A spring cylinder on a robot has a hollow push rod that slides 122 mm, and this piece steadies the rod from inside. It stands on the cylinder's closed end, in a 29 mm bore 15 mm deep, and carries a bronze bush of 28 mm bore and 25 mm length that runs in the rod's 35 mm bore. The bush must lie between 500 and 525 mm from the floor of the closed end, and everything behind it must stay clear of the moving rod. There is no thrust on it, only side load; the inside is greased and closed to dirt. 600 a year are needed.

This is a long cantilever loaded only from the side, so what counts is stiffness within the rod's 35 mm bore. An outside diameter of 30 mm leaves 2.5 mm all round. With a 4 mm wall, the side stiffness at the bush is 3 × 210,000 × 28,260 / 512³ = about 130 N/mm. A solid bar would be only about 40% stiffer at more than twice the weight.

Precision tube of S355 needs turning at its ends only. The foot is turned to 29.06 mm, a press fit in the 29 mm bore, and goes in 15 mm. The front 25 mm is turned to 28.06 mm for the bush, and the step behind it stops the bush in its place. The overall length is 540 mm. Both fits have 0.06 mm of interference, because the seats are turned and not ground.

The part in OpenSCAD (millimetres):

```openscad
// Guide tube. z runs along it toward the bush; the floor of the closed end is at z = -55, so the bush's 500 to 525 mm are z = 445 to 470.

$fn = 96;

LEAD_IN = 0.5;
PRESS_FIT = 0.03;
HEAD_FLOOR = -55;

GUIDE_D = 30;
GUIDE_END = 470;

start = HEAD_FLOOR - 15;
head_r = (GUIDE_D - 1) / 2 + PRESS_FIT;
guide_r = GUIDE_D / 2;
bush_r = 28 / 2 + PRESS_FIT;
bore_r = 22 / 2;

// Radius and z of each corner, with a lead-in on every edge that faces an end.
outside = [
    [head_r - LEAD_IN, start],
    [head_r, start + LEAD_IN],
    [head_r, HEAD_FLOOR + 1],
    [guide_r, HEAD_FLOOR + 1],
    [guide_r, GUIDE_END - 25 - LEAD_IN],
    [guide_r - LEAD_IN, GUIDE_END - 25],
    [bush_r, GUIDE_END - 25],
    [bush_r, GUIDE_END - LEAD_IN],
    [bush_r - LEAD_IN, GUIDE_END]
];

inside = [
    [bore_r + LEAD_IN, GUIDE_END],
    [bore_r, GUIDE_END - LEAD_IN],
    [bore_r, start + LEAD_IN],
    [bore_r + LEAD_IN, start]
];

module half_section() {
    polygon(concat(outside, inside));
}

rotate_extrude() half_section();
```
